- Keeps a folding grill shut while it is carried. It must engage by itself as the frames close, and let go when the user pulls them apart, with no finger on it.
- Datum: outer face of the rail that it sits on, x inward; s measured up from the frames' pivot.
- Its rail: 1.5 mm thick, about 17 mm wide here, with an opening 7.5 mm wide and 4 mm high centred at s = −76.
- The moving rail: 0.7 mm behind the first, 1.5 mm thick, with the same opening. It sweeps across sideways about the pivot, and the openings line up when the grill is shut.
- Held by a 3 mm rivet at s = −43, whose set head is 5 mm across.
- Outdoors, in rain; cold when it works.
- 40,000 a year.

A detent that works both ways needs a spring and a tooth with two slopes, and one strip can be both. The catch is a leaf of 301 spring stainless, 0.46 mm thick, 14 mm wide and 62 mm long, stamped in a progressive die and blackened.

The tooth is cut from a window in the leaf and bent inward. It is 7 mm wide and 4.2 mm deep, so it passes the first rail and the gap and reaches 2 mm into the moving one. Its corners are cut away 2.2 mm deep over 3.1 mm, about 35°. As the slopes are deeper than the 2 mm that engages, the slot's edge always meets a slope and cams the tooth out.

From the rivet's head to the tooth the leaf is free for 31 mm. Lifting it 2 mm takes about 4 N and bends it to some 260 MPa, low for spring strip. The strip's length follows the leaf, so the bends cross the rolling direction; their radius is four times the gauge. A small lip ends the leaf.

The model, in CadQuery:

```python
"""Transport catch. Lies on the outer rail (x = 0). A detent: its tooth slopes both ways, so it rides into the inner rail's slot and out again."""

import math

import cadquery as cq

SPRING, SPRING_R = 0.46, 1.9  # gauge and bend radius of the spring strip
CATCH_WIDTH, CATCH_ROOT, CATCH_TIP, CATCH_LIP = 14, -26, -88, 5
CATCH_PIN_STATION = -43
CATCH_PIN_D = 3
TOOTH_STATION = -77
TOOTH_WIDTH = 7
TOOTH_DEPTH = 4.2
TOOTH_RAMP = (3.1, 2.2)


def curled(plane, radius, leg, thickness):
    """Section of one square bend about the plane's origin. It starts on +y, turns toward -x, and has a flat leg along +x."""
    outer = radius + thickness
    s = math.sqrt(0.5)
    return (
        cq.Workplane(plane)
        .moveTo(leg, radius)
        .lineTo(0, radius)
        .threePointArc((-radius * s, radius * s), (-radius, 0))
        .lineTo(-outer, 0)
        .threePointArc((-outer * s, outer * s), (0, outer))
        .lineTo(leg, outer)
        .close()
    )


root = TOOTH_STATION + SPRING / 2 + SPRING_R

strip = (
    cq.Workplane("YZ")
    .center(0, (CATCH_ROOT + CATCH_TIP) / 2)
    .rect(CATCH_WIDTH, CATCH_ROOT - CATCH_TIP)
    .extrude(-SPRING)
    .edges("|X and >Z")
    .fillet(2)
)

# the tooth is cut from this window
window = (
    cq.Workplane("YZ")
    .center(0, root + 1 - TOOTH_DEPTH)
    .rect(TOOTH_WIDTH + 2, 2 * TOOTH_DEPTH)
    .extrude(-SPRING)
    .edges("|X")
    .fillet(0.4)
)
tab = cq.Workplane("YZ").center(0, root + 0.5).rect(TOOTH_WIDTH, 1).extrude(-SPRING)
pin_hole = cq.Workplane("YZ").center(0, CATCH_PIN_STATION).circle(CATCH_PIN_D / 2).extrude(-SPRING)

# lip to lift it by
lip_plane = cq.Plane(origin=(-SPRING - SPRING_R, 0, CATCH_TIP), xDir=(-1, 0, 0), normal=(0, -1, 0))
lip = (
    curled(lip_plane, SPRING_R, CATCH_LIP - SPRING - SPRING_R, SPRING)
    .extrude(CATCH_WIDTH / 2, both=True)
    .edges("|Z and <X")
    .fillet(1.5)
)

# tooth, ramped on both sides
tooth_plane = cq.Plane(origin=(SPRING_R, 0, root), xDir=(1, 0, 0), normal=(0, 1, 0))
tooth_outline = (
    cq.Workplane("XY", origin=(0, 0, root))
    .polyline(
        [
            (-SPRING_R, -TOOTH_WIDTH / 2),
            (TOOTH_DEPTH - TOOTH_RAMP[1], -TOOTH_WIDTH / 2),
            (TOOTH_DEPTH, -TOOTH_WIDTH / 2 + TOOTH_RAMP[0]),
            (TOOTH_DEPTH, TOOTH_WIDTH / 2 - TOOTH_RAMP[0]),
            (TOOTH_DEPTH - TOOTH_RAMP[1], TOOTH_WIDTH / 2),
            (-SPRING_R, TOOTH_WIDTH / 2),
        ]
    )
    .close()
    .extrude(TOOTH_DEPTH, both=True)
)
tooth = (
    curled(tooth_plane, SPRING_R, TOOTH_DEPTH - SPRING_R, SPRING)
    .extrude(TOOTH_WIDTH, both=True)
    .intersect(tooth_outline)
)

result = strip.cut(window.cut(tab)).cut(pin_hole).union(lip).union(tooth)
```
